The rotor shaft of a servo motor, dimensioned from the mounting face, stands 45 mm forward with a 22 h6 end, 37 mm usable, an open keyway 32 mm long for an 8 x 7 key and an M6 thread 20 deep. Behind come a 25 mm oil seal's lip at -4.5 mm, a 6205 bearing from 3 to 18 mm that must hold thrust both ways, a laminated core with a 33 mm bore and a 4.9 mm wide key, its tip 14.8 mm from the axis, from 30 to 120, 3 mm wide balance rings with 31 mm bores against both its ends, a 6203 from 139 to 151, and from 160 an encoder with an 8 mm bore, a flat 3.5 mm from the axis and an M4 clamping screw. It carries 19.11 N m and 490 N across at -26.5 mm, at up to 5000 rpm; 10,000 a year.

I turn it from C45 bar and grind all the seats in one holding, so that bearings, core and encoder run true to each other. The steps rise from both ends to 32.94 mm under the core, so every part slides over smaller diameters to its place. A 30.6 mm collar takes the 6205 from behind, and a circlip groove holds it from the front; the collar still passes through the balance ring's bore.

The seal track is hardened to 50 HRC against the lip. At the keyway's inner end, counted as an 18 mm round, bending and peak torsion together give about 31 MPa, so size follows the bearings and not strength. Output keyway, core keyway and encoder flat all lie on the same side, which fixes the encoder's angle to the core. The stub behind is 10 mm long and tapped M4.

The model, in build123d:

```python
"""Shaft."""

import math
from build123d import *

SHAFT_D, SHAFT_OUT, SHAFT_USABLE = 21.99, 45, 37  # 22 h6
KEYWAY_W, KEYWAY_L, KEYWAY_FLOOR = 8, 32, 7  # for a DIN 6885 key 8 x 7; the floor is measured from the axis
END_THREAD, END_THREAD_L = 6, 20
CAP_AT = 156
STACK_AT, STACK_L = 30, 90
STACK_END = STACK_AT + STACK_L
DRAFT = 1
LEAD_IN, DRILL_POINT = 0.5, 140
PITCH = {2.5: 0.45, 3: 0.5, 4: 0.7, 5: 0.8, 6: 1}
SLIP = 0.02
FRONT_BEARING = (25, 52, 15, 33.6)
FRONT_BEARING_AT = 3
REAR_BEARING = (17, 40, 12, 24.4)
REAR_BEARING_AT = 139
KEEPER_AT = FRONT_BEARING_AT + FRONT_BEARING[2]
WING_PAD_H = 4
CORE_BORE = 33
CORE_PLAY = 0.06
CORE_KEY_W = 5
CORE_KEY_FLOOR = 14.5
RING_BORE = 31
RING_T = 3
RING_FIT = 0.05
COLLAR_D, TRACK_D, JOURNAL_FIT, WAIST_D, NECK_D = 30.6, 24.97, 0.012, 22, 14
CLIP_D = 23.9
CLIP_GROOVE_W = 1.3
STUB_D, STUB_L, STUB_THREAD_L = 8, 10, 7.5
STUB_FLAT, STUB_FLAT_L = 3.5, 8  # in line with the core's keyway, and so with a north pole
BRACKET_AT = CAP_AT + WING_PAD_H


def lean(depth, angle=DRAFT):
    return depth * math.tan(math.radians(angle))


def outline(points, plane=Plane.XY):
    """A closed outline through (x, y), or (x, y, corner radius)."""
    with BuildSketch(plane) as shape:
        with BuildLine():
            FilletPolyline(*[p[:2] for p in points], radius=[p[2] if len(p) > 2 else 0 for p in points], close=True)
        make_face()
    return shape.sketch


def half_section(points):
    """An outline of (radius, z), to be revolved about the shaft."""
    return outline(points, Plane.XZ)


def drill_depth(d, thread_length):
    return thread_length + 1.6 * PITCH[d]


def tapped_hole(d, length):
    """A blind thread from z = 0 down, with its core hole and the drill's point."""
    core, bottom = (d - PITCH[d]) / 2, -drill_depth(d, length)
    with BuildPart() as hole:
        revolve(half_section([(0, 0), (d / 2, 0), (d / 2, -length), (core, -length), (core, bottom), (0, bottom - lean(core, 90 - DRILL_POINT / 2))]), Axis.Z)
    return hole.part


def shaft_steps():
    """Diameter and last station of each step, from the tip."""
    rear_end = REAR_BEARING_AT + REAR_BEARING[2] + 1
    return [(SHAFT_D, SHAFT_USABLE - SHAFT_OUT), (TRACK_D, FRONT_BEARING_AT), (FRONT_BEARING[0] + JOURNAL_FIT, KEEPER_AT), (COLLAR_D, STACK_AT - RING_T - 1),
            (RING_BORE + RING_FIT, STACK_AT), (CORE_BORE - CORE_PLAY, STACK_END), (RING_BORE + RING_FIT, STACK_END + RING_T + 1), (WAIST_D, REAR_BEARING_AT),
            (REAR_BEARING[0] + JOURNAL_FIT, rear_end), (NECK_D, BRACKET_AT), (STUB_D - SLIP, BRACKET_AT + STUB_L)]


def shaft_profile():
    """The steps, with a lead-in on every edge that a part is pushed over, but for the 6205's seat, which stands only 0.02 above the seal track."""
    steps = shaft_steps()
    points = [(SHAFT_D / 2 - 1, -SHAFT_OUT), (SHAFT_D / 2, 1 - SHAFT_OUT)]
    for (d, z), (next_d, _) in zip(steps, steps[1:] + [(0, 0)]):
        low, high, way = min(d, next_d) / 2, max(d, next_d) / 2, 1 if next_d > d else -1
        edge = LEAD_IN if high - low > 1 else 0.3
        shoulder, ramp, square = [(low, z), (high - edge, z), (high, z + way * edge)], [(low, z), (high, z + way)], [(low, z), (high, z)]
        points += (shoulder if high - low > 0.5 else ramp if high - low > 0.1 else square)[::way]
    return points[:-1]


end = shaft_steps()[-1][1]
with BuildPart() as shaft:
    revolve(half_section([(0, -SHAFT_OUT), *shaft_profile(), (0, end)]), Axis.Z)
    clip = FRONT_BEARING_AT - CLIP_GROOVE_W
    revolve(half_section([(CLIP_D / 2, clip), (COLLAR_D / 2, clip), (COLLAR_D / 2, FRONT_BEARING_AT), (CLIP_D / 2, FRONT_BEARING_AT)]), Axis.Z, mode=Mode.SUBTRACT)
    with BuildSketch(Plane.YZ.offset(KEYWAY_FLOOR)):
        with Locations((0, -SHAFT_OUT)):
            SlotOverall(2 * KEYWAY_L, KEYWAY_W, rotation=90)
    extrude(amount=SHAFT_D, mode=Mode.SUBTRACT)
    with BuildSketch(Plane.YZ.offset(CORE_KEY_FLOOR)):  # keyway for the laminations
        with Locations((0, STACK_END)):
            SlotCenterToCenter(2 * STACK_L, CORE_KEY_W, rotation=90)
    extrude(amount=SHAFT_D, mode=Mode.SUBTRACT)
    with BuildSketch(Plane.YZ.offset(STUB_FLAT)):  # flat that clocks the encoder to the magnets
        with Locations((0, end)):
            Rectangle(STUB_D, 2 * STUB_FLAT_L)
    extrude(amount=STUB_D, mode=Mode.SUBTRACT)
    with Locations(Location((0, 0, -SHAFT_OUT), (180, 0, 0))):
        add(tapped_hole(END_THREAD, END_THREAD_L), mode=Mode.SUBTRACT)
    with Locations((0, 0, end)):
        add(tapped_hole(4, STUB_THREAD_L), mode=Mode.SUBTRACT)

result = shaft.part
```
